This body joins a nutrunner's reducer to the machine and measures the 127.4 N m reaction between them. Heights are from the reducer's end face.

- Reducer: 49.5 mm register bore, 5 mm deep; 5.5 mm screw holes on a 70 mm circle; two 4 mm pins standing 4 mm out, on a 59 mm circle, 15 degrees from two opposite holes. A 41 mm hub turns inside up to 8.4 mm.
- Machine face at 59.5 mm: four M6 screws on a 70 mm circle, and a 42 mm bore that centres on the front output bearing.
- Output bearings, 42 mm outside: 11 to 23 mm and 50.5 to 62.5 mm.
- Four 350 ohm foil gauges, 7 mm long, giving at least 0.6 mV/V.
- Half-shell covers, 50 mm inside, from 19 to 48.5 mm; four M2.5 screws at 45 mm. Soft silicone fills a 2.5 mm seam at each end and keeps the oil mist out.
- Amplifier foot: two M3 screws at 44 mm, 8.4 mm apart.
- No more than 66 mm wide; oil mist. 200 a year.

The signal sets the middle of the part. A tube of 30 mm outside and 26 mm inside has a polar moment of 34,660 mm⁴, so 127.4 N m gives 55 MPa of shear. Gauges at 45 degrees then yield about 0.7 mV/V. The tube is 14 mm long with 1.5 mm fillets, which leaves 11 mm of straight wall for them.

I turn the body from 42CrMo4, harden it, and grind the seats and mounting face afterwards. Both flanges are milled to 60 mm square and tapped through, M5 below and M6 above.

Below the tube the outside is 49 mm, so the covers hang free there by 0.5 mm and carry no torque. Above it is 50 mm, where they are screwed on. Each bearing has a shoulder. The front one has a 9 mm deep seat and stands 3 mm out of the face.

The part in build123d (millimetres):

```python
"""Transducer body."""

from collections import namedtuple
from math import cos, dist, radians, sin
from build123d import *

Turned = namedtuple("Turned", "start outside inside grooves edge", defaults=((), (), 0.4))
Bearing = namedtuple("Bearing", "name bore outer width")
FRAME = 60  # width of the square flanges
FLANGE_D = 80  # the square flanges' corners are turned
BOLT_CIRCLE = 70
SLIP = 0.03  # spigots
PITCH = {2: 0.4, 2.5: 0.45, 3: 0.5, 4: 0.7, 5: 0.8, 6: 1, 8: 1, 12: 1.5}
OUTPUT_BEARING = Bearing("6004", 20, 42, 12)  # tight on the shaft, sliding in the body
DECK_Z = 33
CARRIER_D = 43
HOUSING_H = 76
SPIGOT_D, SPIGOT_H = 49.5, 4
REACTION_PIN_D = 4
REACTION_DEPTH = 4.3
REACTION_CIRCLE, REACTION_ANGLE = 59, 30
BODY_Z = DECK_Z + HOUSING_H
BODY_H, BODY_FOOT_H, BODY_HEAD_H = 59.5, 6.5, 6
COLLAR_D, COLLAR_H, COLLAR_FILLET = 58, 15.5, 0.8
COVER_D, COVER_T = 53, 1.5
COVER_BORE = COVER_D - 2 * COVER_T
COVER_FROM = 19
COVER_TO = 48.5
SEAM_W = 2.5
COVER_GAP = 0.5  # the covers' lower ends are free, so that they carry no torque
TUBE_D, TUBE_BORE, TUBE_FROM, TUBE_TO, TUBE_FILLET = 30, 26, 26.5, 40.5, 1.5  # the gauged section
BEARING_PROUD = 3  # the front bearing is the mounting pilot
FRONT_SEAT = BODY_H + BEARING_PROUD - OUTPUT_BEARING.width
REAR_SEAT = 23
OUTPUT_SEAT_D = OUTPUT_BEARING.outer  # H7: the outer rings slide
SEAT_RELIEF_D, SEAT_RELIEF_H = 36, 0.8
BODY = Turned(-SPIGOT_H,
              [(SPIGOT_D - SLIP, 0), (FLANGE_D, BODY_FOOT_H), (COLLAR_D, COLLAR_H), (COVER_D, COVER_FROM - SEAM_W), (COVER_BORE - 2 * COVER_GAP, TUBE_FROM),
               (TUBE_D, TUBE_TO), (COVER_BORE, COVER_TO + SEAM_W), (COVER_D, BODY_H - BODY_HEAD_H), (FLANGE_D, BODY_H)],
              [(CARRIER_D + 1, REAR_SEAT - OUTPUT_BEARING.width - 1), (OUTPUT_SEAT_D, REAR_SEAT), (SEAT_RELIEF_D, REAR_SEAT + SEAT_RELIEF_H),
               (TUBE_BORE, FRONT_SEAT - SEAT_RELIEF_H), (SEAT_RELIEF_D, FRONT_SEAT), (OUTPUT_SEAT_D, BODY_H)])
BODY_ROOTS = [(TUBE_D, TUBE_FROM, TUBE_FILLET), (TUBE_D, TUBE_TO, TUBE_FILLET), (COLLAR_D, BODY_FOOT_H, COLLAR_FILLET)]
COVER_SCREW_Z, COVER_SCREW_ANGLES, COVER_TAP = 45, (45, 135, 225, 315), 6
FOOT_Z = 143
FOOT_SCREW_X = 4.2
FOOT_SCREW_Y = 10
FOOT_TAP = 6.5
DOWN = (Align.CENTER, Align.CENTER, Align.MAX)


def polar(radius, angle):
    return radius * cos(radians(angle)), radius * sin(radians(angle))


def circle_of(diameter, count=4, first=45):
    return [polar(diameter / 2, first + 360 * k / count) for k in range(count)]


def chamfered(start, steps, edge, side):
    """Corners (radius, height) along a stepped outside (side 1) or inside (side -1), with every open edge chamfered."""
    points, low = [], start
    for k, (diameter, high) in enumerate(steps):
        radius = diameter / 2
        drops = [side * (diameter - steps[n][0]) / 2 if 0 <= n < len(steps) else 2 * edge for n in (k - 1, k + 1)]
        below, above = (max(drop, 0) if drop <= edge else min(edge, drop / 2) for drop in drops)
        points += [(radius - side * below, low), (radius, low + below), (radius, high - above), (radius - side * above, high)]
        low = high
    return [p for p, before in zip(points, [None] + points) if before is None or dist(p, before) > 1e-6]


def half_section(piece, roots=()):
    """Half the section of a turned piece; roots are inside corners to round, each (diameter, height, radius)."""
    outside = chamfered(piece.start, piece.outside, piece.edge, 1)
    inside = chamfered(piece.start, piece.inside, piece.edge, -1) if piece.inside else [(0, piece.start), (0, outside[-1][1])]
    with BuildSketch(Plane.XZ) as section:
        Polygon(*outside, *reversed(inside), align=None)
        for diameter, height, radius in roots:
            fillet([v for v in section.vertices() if dist((v.X, v.Y), (diameter / 2, height)) < 1e-6], radius)
        for diameter, low, high in piece.grooves:
            with Locations((diameter / 2, low)):
                Rectangle(diameter, high - low, align=Align.MIN, mode=Mode.SUBTRACT)
    return section.sketch


def radial(angle, radius, height, across=0):
    """A place on a cylinder, with z pointing outward and y up."""
    return Rot(0, 0, angle) * Location(Plane((radius, across, height), x_dir=(0, 1, 0), z_dir=(1, 0, 0)))


def drilled(diameter, depth):
    Cylinder(diameter / 2, depth, align=DOWN, mode=Mode.SUBTRACT)


def tapped(size, depth):
    """A blind thread, drilled two pitches further."""
    drilled(size, depth)
    drilled(size - PITCH[size], depth + 2 * PITCH[size])


def below(height=0):
    """A workplane on a face that looks down; x keeps its way."""
    return Location((0, 0, height), (180, 0, 0))


def from_below(points, height=0):
    return [Pos(x, y) * below(height) for x, y in points]


def from_above(points, height):
    return [Pos(x, y, height) for x, y in points]


REACTION_PINS = circle_of(REACTION_CIRCLE, 2, REACTION_ANGLE)

with BuildPart() as body:
    revolve(half_section(BODY, BODY_ROOTS), Axis.Z)
    Box(FRAME, FRAME, 3 * BODY_H, mode=Mode.INTERSECT)
    with Locations(from_above(circle_of(BOLT_CIRCLE), BODY_H)):  # mounting flange, four M6
        drilled(6, BODY_HEAD_H)
    with Locations(from_below(circle_of(BOLT_CIRCLE))):
        drilled(5, BODY_FOOT_H)
    with Locations(from_below(REACTION_PINS)):
        drilled(REACTION_PIN_D, REACTION_DEPTH)
    with Locations([radial(angle, COVER_BORE / 2, COVER_SCREW_Z) for angle in COVER_SCREW_ANGLES]):
        tapped(2.5, COVER_TAP)
    with Locations([radial(180, COVER_BORE / 2, FOOT_Z + FOOT_SCREW_Y - BODY_Z, side * FOOT_SCREW_X) for side in (-1, 1)]):
        tapped(3, FOOT_TAP)

result = body.part
```
